- Outer half of a folding drone arm, between its hinge and the pod that carries a rotor.
- Datum: the tube's hinge end. Both sockets are bored for 36 mm tube, and their floors are 633 mm apart.
- The hinge grips the first 62 mm. A level M4 cross bolt passes at 48 mm.
- The rotor's axis is at 602 mm. The pod grips from 562 mm to the end, with its M4 cross bolt at 596 mm, turned 4° clockwise as seen from the hinge; this sets the rotor's lean.
- The pod's clamping slit opens into its bore as far as 630 mm, and water must not get in there.
- Power leads run inside, so each bolt has an insulating sleeve, 6 mm outside.
- The rotor lifts with up to 200 N.
- Needed: 300 a year, used outdoors in spray.

The sockets settle the outside diameter, so wall and material are what I choose. Drawn 7075-T6 tube, 36 × 1.5 mm, has a section modulus of 1,346 mm³. Where the tube leaves the hinge, 200 N at 540 mm gives 108 N m and 80 MPa, far below the yield near 500. The rotor end rises about 6 mm at that load.

The tube is sawn to 633 mm and fills the space between the floors. It runs 3 mm past the end of the pod's slit and so shuts it against water.

Two 6 mm holes go right through, sized for the sleeves rather than the bolts. One is level and the other is turned by 4°. Both lie close to the neutral axis for lift, where they cost little strength. A drilling jig sets the 4°, because that angle becomes the rotor's lean. The tube is anodised black after drilling.

CAD program (FreeCAD, mm):

```python
"""Arm tube."""

import FreeCAD as App
import Part
from FreeCAD import Vector

MOTOR_R = 1000
ARM_D, ARM_WALL = 36, 1.5
SHEATH_D = 6
FOLD_R = 388
OUTER_FLOOR = 10
OUTER_CROSS = 58
CANTS = [-4, 4] * 3  # each rotor leans the way that helps its torque
POD_FLOOR = 31
POD_CROSS = -6
Y, Z = Vector(0, 1, 0), Vector(0, 0, 1)


ARM_TUBE_L = MOTOR_R + POD_FLOOR - FOLD_R - OUTER_FLOOR
d = ARM_D
wall = ARM_WALL
length = ARM_TUBE_L
cross = [OUTER_CROSS - OUTER_FLOOR]
askew = [(ARM_TUBE_L - POD_FLOOR + POD_CROSS, max(CANTS))]
cross_d = SHEATH_D

tube = Part.makeCylinder(d / 2, length).cut(Part.makeCylinder(d / 2 - wall, length))
for z, angle in [*[(z, 0) for z in cross], *askew]:
    way = App.Rotation(Z, angle).multVec(Y)
    tube = tube.cut(Part.makeCylinder(cross_d / 2, 2 * d, Z * z - way * d, way))

result = tube
Part.show(result)
```
